The belly joins a toy robot's two legs, carries its chest on a pin and works its arms. Folded, it lies face down. The datum is the 2 mm shoulder pin on the middle plane: b runs back, h up.

- The chest holds the pin from y ±12.5 outward. Its floor is at h -2.8, or -0.7 behind b 6, and open for b -7 to 7 between the pin's seats. Ahead of the seats, for b -7 to -2.15, it is open out to y ±16.
- A slider in the chest has a pocket on each side, 3.55 wide along b, y 12.5 to 16. It must be pushed 10.8 mm back while the belly turns 88 degrees, from points 4 ahead of the pin and 6.9 above it. If the arms jam, each point sees 47 N.
- Leg lugs, 8.2 wide, screw down at b 26.6 and 34.6, y ±13.8, h -6.6.
- A flat lid closes the back at h -4.6, with screws at b 12 and 42.
- A round badge with a 7.2 mm hole sits at b 28, h -14.

The floor is at h -21; stay 4 mm off it. 200,000 a year.

Most of this piece is a shallow ABS shell with 1.5 mm walls, moulded with the robot's visible front as its outside. The working part is at the shoulder. Two knuckles within y 9 to 12, drafted to 2.75 mm thick at the pin, turn on it in 2.25 mm bores. Each grows a horn that carries a 3.3 mm peg, 8 mm from the pin. Turning 88 degrees from its start ahead of the pin, the peg moves 8 x (cos 32 + cos 60) = 10.8 mm back, as asked.

The peg stands on the horn's outer face, right beside the pocket, so its lever is only 2.25 mm, from the drafted face at y 11.8 to the middle of the contact. With 47 N that is 47 x 2.25 / 3.53 = 30 MPa, which ABS stands in a rare jam.

Ribs carry the knuckles down into the shell. The rim is notched 2 mm at both hips, so the leg lugs sit down on their four bosses. Two bosses on the middle line hold the lid, and a round stub centres the badge.

The model, in build123d:

```python
"""Belly. It lies face down under the chest.

x runs back and z up from the toy's own origin: the shoulder pin is at x 14, z 21, and the floor at z 0.
"""

import math
from build123d import *

WALL = 1.8
THIN = 1.5
DRAFT = 1
RIB_DRAFT = 0.6
EDGE_R = 0.6
PLAY = 0.25  # on the diameter of running fits
LEAD_IN = 0.3
SCREW_D = 2.3
PILOT_D = 1.9
PILOT_DEPTH = 5.2
BOSS_D = 4.8
PIN_D = 2
SHOULDER = (14, 21)
HORN_R, HORN_ANGLE, HORN_IN, HORN_OUT = 8, 120, 9, 12
DRIVE_PEG_D = 3.3
BELLY_RIM, HIP_LOW = 16.4, 14.4
HIP_END = 36.8
HIP_IN = 9.7
HIP_OUT = 17.9
HIP_SCREWS = [(40.6, 13.8), (48.6, 13.8)]
BELLY_SCREWS = [(26, 0), (56, 0)]
TOP = Plane.XY
SIDE = Plane.XZ


def polar(at, r, angle):
    return at[0] + r * math.cos(math.radians(angle)), at[1] + r * math.sin(math.radians(angle))


HORN = polar(SHOULDER, HORN_R, HORN_ANGLE)


def flatten(items):
    return [s for item in items for s in (flatten(item) if isinstance(item, (list, tuple)) else [item])]


def join(*solids):
    add(flatten(solids))


def cut(*solids):
    add(flatten(solids), mode=Mode.SUBTRACT)


def hollow(rooms, *standing):
    """Cuts the rooms, and leaves the ribs and bosses that stand in them."""
    cut([room.cut(*flatten(standing)) if standing else room for room in flatten([rooms])])


def soft(solid, r=EDGE_R):
    """A block or peg with its edges rounded."""
    return solid.fillet(r, solid.edges().filter_by(GeomType.CIRCLE) or solid.edges())


def pair(*solids):
    """The solids and their twins on the other side."""
    return [twin for s in flatten(solids) for twin in (s, s.mirror(Plane.XZ))]


def both(half):
    """A whole plan from its right half."""
    return [*half, *((x, -y) for x, y in reversed(half) if y)]


def rect(u0, u1, v0, v1):
    return [(u0, v0), (u1, v0), (u1, v1), (u0, v1)]


def inset(points, by):
    """The outline drawn in by so much, with mitred corners."""
    by *= math.copysign(1, sum(a[0] * b[1] - b[0] * a[1] for a, b in zip(points, points[1:] + points[:1])))
    out = []
    for before, here, after in zip(points[-1:] + points, points, points[1:] + points[:1]):
        a, b = (Vector(here) - Vector(before)).normalized(), (Vector(after) - Vector(here)).normalized()
        mitre = (a + b) * (by / (1 + a.dot(b)))
        out.append((here[0] - mitre.Y, here[1] + mitre.X))
    return out


def strip(path, width):
    """The outline of a line of that width."""
    ways = [(Vector(b) - Vector(a)).normalized() for a, b in zip(path, path[1:])]
    mitres = [(a + b) * (width / 2 / (1 + a.dot(b))) for a, b in zip(ways[:1] + ways, ways + ways[-1:])]
    return [(u - s * m.Y, v + s * m.X) for s in (1, -1) for (u, v), m in list(zip(path, mitres))[::s]]


def sewn(outlines):
    solid = Solid(Shell([Face(Wire.make_polygon(points)) for points in outlines]))
    return solid.fix()


def between(low, high):
    return sewn([low, high, *([a, b, d, c] for a, b, c, d in zip(low, low[1:] + low[:1], high, high[1:] + high[:1]))])


def taper(points, h0, h1, draft=DRAFT, plane=TOP):
    """An outline at height h0, extruded to h1; it narrows by the draft on the way."""
    far = inset(points, abs(h1 - h0) * math.tan(math.radians(draft)))
    return between(*([plane.from_local_coords((u, v, h)) for u, v in outline] for outline, h in ((points, h0), (far, h1))))


def block(u0, u1, v0, v1, h0, h1, draft=DRAFT, plane=TOP):
    return taper(rect(u0, u1, v0, v1), h0, h1, draft, plane)


def peg(at, d, h0, h1, draft=DRAFT, plane=TOP):
    base = Plane(plane.from_local_coords((*at, h0)), plane.x_dir, plane.z_dir * math.copysign(1, h1 - h0))
    if not draft:
        return Solid.make_cylinder(d / 2, abs(h1 - h0), base)
    return Solid.make_cone(d / 2, d / 2 - abs(h1 - h0) * math.tan(math.radians(draft)), abs(h1 - h0), base)


def bore(at, d, h0, h1, plane=TOP):
    return peg(at, d, h0, h1, 0, plane)


def boss(at, face, root, plane=TOP):
    return peg(at, BOSS_D, face, root, -RIB_DRAFT, plane)


def pilot(at, face, depth=PILOT_DEPTH, plane=TOP):
    """A pilot hole with its lead-in; a negative depth runs down."""
    return [peg(at, PILOT_D, face, face + depth, RIB_DRAFT, plane), peg(at, SCREW_D + 0.1, face, face + math.copysign(0.4, depth), 45, plane)]


def lead_in(at, d, face, way, plane=TOP):
    """The chamfer of a hole that runs that way from the face."""
    return peg(at, d + 2 * LEAD_IN + 0.2, face - 0.1 * way, face + (LEAD_IN + 0.1) * way, 45, plane)


def tangents(circles):
    """The angle, seen from its centre, at which a belt leaves each of the circles (u, v, radius), anticlockwise."""
    return [math.degrees(math.atan2(b[1] - a[1], b[0] - a[0]) - math.acos((a[2] - b[2]) / math.dist(a[:2], b[:2]))) for a, b in zip(circles, circles[1:] + circles[:1])]


def belt(circles, grow=0):
    edges, out = [], tangents(circles)
    for (*at, r), (*to, r2), on, off in zip(circles, circles[1:] + circles[:1], out[-1:] + out, out):
        edges.append(Edge.make_three_point_arc(*(polar(at, r + grow, a) for a in (on, on + (off - on) % 360 / 2, off))))
        edges.append(Edge.make_line(polar(at, r + grow, off), polar(to, r2 + grow, off)))
    return Wire(edges)


def lobe(circles, h0, h1, draft=DRAFT, plane=TOP, grow=0):
    """As taper, for the outline of a belt round circles."""
    face = plane.offset(h0) * Face(belt(circles, grow))
    way = plane.z_dir * (h1 - h0)
    return Solid.extrude_taper(face if face.normal_at().dot(way) > 0 else -face, way, draft) if draft else Solid.extrude(face, way)


def walls(plan, z, draft=DRAFT, way=1):
    """Facets that rise (way 1) or hang (way -1) from the lines of a half plan that runs from nose to tail."""
    lean = math.tan(math.radians(draft))
    ways = [(Vector(b) - Vector(a)).normalized() for a, b in zip(plan, plan[1:])]
    return [((*a, z), (*b, z), (a[0] + w.Y * lean, a[1] - w.X * lean, z + way)) for a, b, w in zip(plan, plan[1:], ways)]


def level(z):
    return (0, 0, z), (1, 0, z), (0, 1, z)


def across(a, b):
    """The facet through two points of the side view."""
    return (a[0], 0, a[1]), (a[0], 1, a[1]), (b[0], 0, b[1])


class Armour:
    """A faceted body, symmetric about y = 0. Each facet is three points of its right half; at the rims its shell is open."""

    def __init__(self, inside, facets, rims):
        self.planes = []
        for points in [*facets, *rims]:
            a, b, c = map(Vector, points)
            normal = (b - a).cross(c - a).normalized()
            normal *= math.copysign(1, normal.dot(a - Vector(inside[0], 0, inside[1])))
            sides = (1, -1) if abs(normal.Y) > 1e-9 else (1,)
            self.planes += [(Vector(normal.X, s * normal.Y, normal.Z), normal.dot(a), points in rims) for s in sides]

    def body(self, r=EDGE_R):
        """The solid body with its edges rounded."""
        return self.room(r).offset_3d([], r, kind=Kind.ARC) & self.room(-1, 0) if r else self.room(0, 0)

    def room(self, wall=WALL, past=1):
        """What a wall leaves inside; it runs on past the rims."""
        planes = [(n, d + past if rim else d - wall) for n, d, rim in self.planes]
        outlines = []
        for n, d in planes:
            points = [Plane(n * d, z_dir=n).from_local_coords(p) for p in rect(-500, 500, -500, 500)]
            for m, e in planes:
                over = [m.dot(p) - e for p in points]
                kept = []
                for p, q, s, t in zip(points, points[1:] + points[:1], over, over[1:] + over[:1]):
                    kept += [p] * (s < 1e-7)
                    if min(s, t) < -1e-7 and max(s, t) > 1e-7:
                        kept.append(p + (q - p) * (s / (s - t)))
                points = kept
            outlines += [points] * (len(points) > 2)
        return sewn(outlines)

    def under(self, x, y, way=1):
        """The facet's point and normal where the plumb line through x, y meets the top (way 1) or the underside (way -1)."""
        z, n = min((((d - n.X * x - n.Y * y) / n.Z, n) for n, d, _ in self.planes if n.Z * way > 0.1), key=lambda hit: hit[0] * way)
        return Vector(x, y, z), n

    def z(self, x, y, way=1):
        return self.under(x, y, way)[0].Z

    def plate(self, points, high=0.4, way=1):
        """A raised plate on the facet under its middle; with a negative height, the cutter for a sunk one."""
        at, n = self.under(*(sum(c) / len(points) for c in zip(*points)), way)
        lay = lambda outline, lift: [Vector(x, y, at.Z - (n.X * (x - at.X) + n.Y * (y - at.Y)) / n.Z + lift * way) for x, y in outline]
        return between(lay(points, math.copysign(0.6, -high)), lay(inset(points, 0.1 * abs(high) + 0.06), high))

    def line(self, path, high=0.4, width=1.2, way=1):
        return self.plate(strip(path, width), high, way)

    def rivets(self, spots, d=2, way=1):
        return [rivet(*self.under(x, y, way), d) for x, y in spots]


def rivet(at, normal, d=2):
    """A domed head, a quarter of its diameter high."""
    flat = Plane(Vector(at) - Vector(normal) * (3 * d / 8), z_dir=normal)
    return Solid.make_sphere(5 * d / 8, Plane(flat.origin, flat.y_dir, flat.x_dir), angle3=180)


ORNAMENT, ORNAMENT_Z = (42, 0), 7
RIBCAGE = Armour((26, 13), [*walls([(17.6, 0), (17.6, 19), (20, 22.6), (28, 22.6), (35, 16), (35, 0)], BELLY_RIM, 3, -1), level(9), across((17.8, 12.6), (22, 9)), ((20, 22.4, 13), (28, 22.4, 13), (24, 13, 9))], [level(BELLY_RIM)])
WAIST = Armour((42, 13), [*walls([(28, 0), (28, 15), (38, 20), (51.5, 20), (53.6, 17.5), (53.6, 0)], BELLY_RIM, 3, -1), level(8.2), ((38, 19.8, 11), (51, 19.8, 11), (44, 17, 8.2))], [level(BELLY_RIM)])
PELVIS = Armour((57, 13), [*walls([(48, 0), (48, 9.2), (60, 9.2), (65.4, 7), (65.4, 0)], BELLY_RIM, 3, -1), level(8.8), across((59, 8.8), (65.3, 11.4))], [level(BELLY_RIM)])


def horn_side(out):
    """The room between the horns' inner face and so far out, on the left."""
    return block(0, 30, -out, -HORN_IN, 9, 34, RIB_DRAFT)


def hip_notch():
    return block(HIP_END - 0.2, 55, HIP_IN - 0.2, HIP_OUT + 0.2, HIP_LOW, BELLY_RIM + 1, -3)


root = [(13, 18), (18.4, 15), (22.8, 15), (22.8, BELLY_RIM), (16.6, 22.6)]
with BuildPart() as belly:
    join(RIBCAGE.body(1), WAIST.body(1), PELVIS.body(), peg(ORNAMENT, 24, 10, ORNAMENT_Z, 15), soft(peg(ORNAMENT, 7, ORNAMENT_Z + 1, ORNAMENT_Z - 1.9, 3)))
    join(RIBCAGE.plate(both([(23, 6.4), (29, 8)]), 0.9, -1), pair(taper([(23, 9.6), (24, 13), (33, 13.6), (33, 10.4)], 10.2, 7.8, 15), PELVIS.plate(rect(59.8, 64.2, 0.7, 5.4), 0.5, -1)))
    # bosses, notches for the hips, and the shoulder knuckles with the horns that push the slider
    ribs = pair(block(16, 23, -HORN_OUT, -HORN_IN, 9, 20, RIB_DRAFT))
    hollow([RIBCAGE.room(THIN), WAIST.room(THIN), PELVIS.room(THIN), peg(ORNAMENT, 19, 12, ORNAMENT_Z + THIN, 15), peg(ORNAMENT, 4, 9, ORNAMENT_Z - 0.4, 3)], ribs, pair([boss(at, HIP_LOW, 8) for at in HIP_SCREWS]), [boss(at, BELLY_RIM, 8) for at in BELLY_SCREWS])
    horn = lobe([(*SHOULDER, 3.2), (*HORN, 2.4)], 8, 13, 0, SIDE) + taper(root, 8, 13, 0, SIDE)
    join(pair(horn & horn_side(HORN_OUT), bore(HORN, DRIVE_PEG_D, HORN_IN + 1, 15.6, SIDE)))
    cut(bore(SHOULDER, PIN_D + PLAY, -14, 14, SIDE), lead_in(SHOULDER, PIN_D + PLAY, HORN_OUT - 0.1, -1, SIDE))
    cut(pair([pilot(at, HIP_LOW, -5.1) for at in HIP_SCREWS], hip_notch()), [pilot(at, BELLY_RIM, -PILOT_DEPTH) for at in BELLY_SCREWS])

result = belly.part
```
